A load plate comes down over a square pedestal on an indoor robot, and someone's finger may be on the rim. Design the ring that tops the pedestal: it has to be harmless there and narrow the gap to the moving skirt.

Zero height is the pedestal's top edge. The pedestal is plastic, 245 mm square outside with corner radius 40, and has a 3 mm wall. Inside it a sheet-metal skirt, 228 square with corner radius 32, slides up and down. The skirt's lower edge travels from -56 to -6, and to -4 at the hard stop. The plate's underside stops at +16 when lowered, or +14 at its hard stop. The ring must not rub on the skirt.

It stays on for the robot's life, indoors, and is wiped with cleaning agents. We need 300 a year.

The rim has to give way under a finger, so the ring is soft: black EPDM, compression moulded.

Above the pedestal it stands 12 mm high, flush with the outside. From 2.5 mm up it is only a lip, 3 mm thick and thinning to 2.6, which can fold when the plate presses a finger on it. How gently it folds has to be tested.

Folding alone doesn't make the rim harmless. Folded flat, the lip still lies about 5.5 mm high, which leaves a finger 10.5 mm under a plate lowered to +16 and 8.5 mm at a hard stop of +14; ISO 13854 asks for 25 mm. At those heights the plate can crush a finger, whatever the ring's shape: even the bare pedestal would leave only 14 mm. Nor is the lip sure to lie flat: it is 9.5 mm long, and on the inside the skirt is only 5.5 mm away. So the 25 mm is kept above the standing lip, which puts the plate at 12 + 25 = +37 at its hard stop instead of +14. The lift's designer is asked to set the plate's whole travel 23 mm higher above the pedestal, hard stops included, and to make the skirt 23 mm longer, so that its lower edge still travels from -56 to -6. The lowered plate then stops 27 mm above the lip, and 25 mm above at the hard stop. The ring suits this as it is, but the robot must not run with it until the plate has been raised.

Below, a spigot 238 mm square reaches 6 mm into the pedestal, with 0.5 mm a side for glue. The bore is 233 mm, 2.5 mm clear of the skirt. It runs from -6 to +2.5, so it still surrounds the skirt with the plate fully up.

The mould parts at the shoulder. All walls draft 1 degree away from there, and the inside corners are rounded so that the rubber fills and releases.

The part in FreeCAD (millimetres):

```python
"""Collar."""

import math
import FreeCAD as App
import Part
from FreeCAD import Vector

WALL, DRAFT = 3, 1  # draft on the upright walls
NECK = 245
NECK_R = 40
COLLAR_H, COLLAR_WALL, COLLAR_SPIGOT = 12, 6, 6  # wall and spigot


def outline(w, r, z):
    h = w / 2 - r
    centres = [(h, h), (-h, h), (-h, -h), (h, -h)]
    arcs = [
        Part.makeCircle(r, Vector(x, y, z), Vector(0, 0, 1), 90 * i, 90 * i + 90)
        for i, (x, y) in enumerate(centres)
    ]
    edges = []
    for i, arc in enumerate(arcs):
        edges.append(Part.makeLine(arcs[i - 1].Vertexes[-1].Point, arc.Vertexes[0].Point))
        edges.append(arc)
    return Part.Wire(edges)


def pad(w, r, z0, z1, taper=0):
    inset = abs(z1 - z0) * math.tan(math.radians(taper))
    return Part.makeLoft([outline(w, r, z0), outline(w - 2 * inset, r - inset, z1)], True, True)


def make_collar():
    """Soft, so that it folds under a finger when the plate comes down."""
    spigot, bore, step = WALL + 0.5, COLLAR_WALL, WALL - 0.5
    collar = pad(NECK, NECK_R, 0, COLLAR_H, taper=DRAFT)
    collar = collar.fuse(pad(NECK - 2 * spigot, NECK_R - spigot, 0, -COLLAR_SPIGOT, taper=DRAFT))
    collar = collar.removeSplitter()
    # the inside corner where the spigot meets the underside
    corner = [
        e for e in collar.Edges
        if all(abs(v.Z) < 0.01 and max(abs(v.X), abs(v.Y)) < NECK / 2 - 1 for v in e.Vertexes)
    ]
    collar = collar.makeFillet(0.8, corner)
    for end in (step, -COLLAR_SPIGOT):
        collar = collar.cut(pad(NECK - 2 * bore, NECK_R - bore, 0, end, taper=-DRAFT))
    collar = collar.cut(pad(NECK - 2 * WALL, NECK_R - WALL, step, COLLAR_H, taper=-DRAFT))
    collar = collar.removeSplitter()
    # both edges of the ledge
    ledge = [e for e in collar.Edges if all(abs(v.Z - step) < 0.1 for v in e.Vertexes)]
    return collar.makeFillet(1, ledge)


result = make_collar()
Part.show(result)
```
